This part holds one running wheel and one side-guide roller of an overhead travelling bridge or its carriage, and bolts onto a flat steel plate 6 or 10 mm thick through two 9 mm holes 26 mm apart. Measured from the midpoint between those holes, the wheel's axis is level, at right angles to the line of holes and 62 mm above the plate; the wheel is 60 mm across and 20 mm wide, has an M16 stud 24 mm long and a shoulder 4 mm high between seat and tyre, and seats 14 mm to one side of the line, or to the other on some trolleys. The guide roller is 32 mm across and stands upright on the line, 44 mm from the midpoint, with an M12 stud 14 mm long, its seat 18 mm above the plate. The worst wheel carries 2.2 kN, and the ceiling leaves 105 mm above the plate. We need 3,200 a year.

The wheel may sit on either side, so the block is symmetrical about its screw line: 28 mm thick, with the M16 thread right through. One part then serves every corner of bridge and carriage.

The profile is an L. A tower 46 mm wide and 82 mm high holds the wheel, and an 18 mm step holds the guide roller. The wheel's load acts 28 mm from the block's middle, so the tower bends with 2.2 kN x 28 mm = 62 N m. Over 46 x 28 mm, less the stud's hole, that is about 16 MPa, which 6061 aluminium takes easily.

The load also tips the block about its far lower edge. The two M8 screws, 14 mm from that edge, then pull with about 3.3 kN each, so their threads are 18 mm deep. Milling from a block takes two set-ups, because the outline is one profile of constant thickness; a jig places the holes in the edges. The inner corner has a 5.5 mm radius for an ordinary end mill.

The model, in CadQuery:

```python
"""Wheel block. The main roller stands out from either face; the guide roller stands on the step.

The block stands on the plate at z = 0, with one face on y = 0; the midpoint between the plate's holes is at (0, 14, 0).
"""

import cadquery as cq

PITCH = {8: 1.25}  # ISO 261
BLOCK_T, BLOCK_STEP, BLOCK_AXLE, BLOCK_GUIDE = 28, 18, 62, 44
BLOCK_SCREWS = [(-13, 14, 0), (13, 14, 0)]


def tapped(m, depth):
    """Blind threads, drilled three pitches deeper; a thread right through is a hole of its major diameter."""
    core, floor = (m - PITCH[m]) / 2, depth + 3 * PITCH[m]
    return (
        cq.Workplane("XZ")
        .polyline([(0, 0), (m / 2, 0), (m / 2, depth), (core, depth), (core, floor), (0, floor + 0.6 * core)])
        .close()
        .revolve(360, (0, 0), (0, 1))
    )


block = (
    cq.Workplane("XZ")
    .polyline([(-24, 0), (62, 0), (62, BLOCK_STEP), (22, BLOCK_STEP), (22, 82), (-24, 82)])
    .close()
    .extrude(-BLOCK_T)
)
block = block.edges("|Y and >Z").fillet(8)
block = block.edges(cq.selectors.NearestToPointSelector((22, BLOCK_T / 2, BLOCK_STEP))).fillet(5.5)
block = block.edges("|Y and (<Z or >X)").fillet(1)

block = block.faces("<Y").workplane(origin=(0, 0, BLOCK_AXLE)).hole(16)
block = block.faces("<Z").workplane(origin=(BLOCK_GUIDE, BLOCK_T / 2, 0)).hole(12)
for p in BLOCK_SCREWS:
    block = block.cut(tapped(8, 18).translate(p))

result = block
```
